An arch over a robot's bed holds a radio box, and this is the sloping member on each side. In the arch's plane, with the top joint of the upright leg as datum, it runs to a second joint 173 mm inboard and 130 mm higher. There it meets a tube that dips 8° towards the box. Leg and upper tube are both 40 mm square. A 6 mm network cable must pass through all three without an outside clip. Crews push sideways on the box with up to 500 N, which bends this member with 131 N m at the leg. It is used outdoors, and 2,000 are needed a year.

The neighbours are 40 mm square tubes, and the cable has to run inside, so the same section in S355 is the plain choice. With a 2 mm wall, 131 N m gives 37 MPa.

The two joints are 217 mm apart on the centre line, at a slope of 37°. At the leg the arch turns by 53° and at the upper joint by 45°. Each joint's angle is halved between its two tubes, so the cuts are 26.5° and 22.5°. Both cut faces then have the same outline, and the walls meet all round for the weld.

The mitred ends are left open inside, which gives the cable a 36 mm passage round both corners. There are no holes or brackets, so the piece is finished after two saw cuts.

CAD program (CadQuery, mm):

```python
"""Arch rafter.

The origin is the joint with the leg, on the tube's centre line. x runs up the slope to the upper joint,
and y points square to it, down to the inside of the arch, where the tube is shortest.
"""

import math
import cadquery as cq

BED_X = 445
TUBE = 40
ARCH_WALL = 2
ARCH_PLATE_T = 8
LEG_X = BED_X + ARCH_PLATE_T + TUBE / 2
KNEE_H = 526
SHOULDER_X = 300
RAFTER_RISE = 37
STUB_DIP = 8
SHOULDER_H = KNEE_H + (LEG_X - SHOULDER_X) * math.tan(math.radians(RAFTER_RISE))


def tan(degrees):
    return math.tan(math.radians(degrees))


KNEE_MITRE, SHOULDER_MITRE = (90 - RAFTER_RISE) / 2, (RAFTER_RISE + STUB_DIP) / 2
RAFTER_L = math.hypot(LEG_X - SHOULDER_X, SHOULDER_H - KNEE_H)
length = RAFTER_L
w = TUBE
h = TUBE
wall = ARCH_WALL
start = KNEE_MITRE
end = -SHOULDER_MITRE

bore = (
    cq.Workplane("YZ")
    .workplane(offset=-w)
    .rect(w - 2 * wall, h - 2 * wall)
    .extrude(length + 2 * w)
    .edges("|X")
    .fillet(0.5 * wall)
)

# side view of the rafter between its two mitres
mitred = (
    cq.Workplane("XY")
    .polyline(
        [
            (-w * tan(start), -w),
            (length - w * tan(end), -w),
            (length + w * tan(end), w),
            (w * tan(start), w),
        ]
    )
    .close()
    .extrude(h, both=True)
)

tube = (
    cq.Workplane("YZ")
    .workplane(offset=-w)
    .rect(w, h)
    .extrude(length + 2 * w)
    .edges("|X")
    .fillet(1.5 * wall)
    .cut(bore)
    .intersect(mitred)
)

result = tube
```
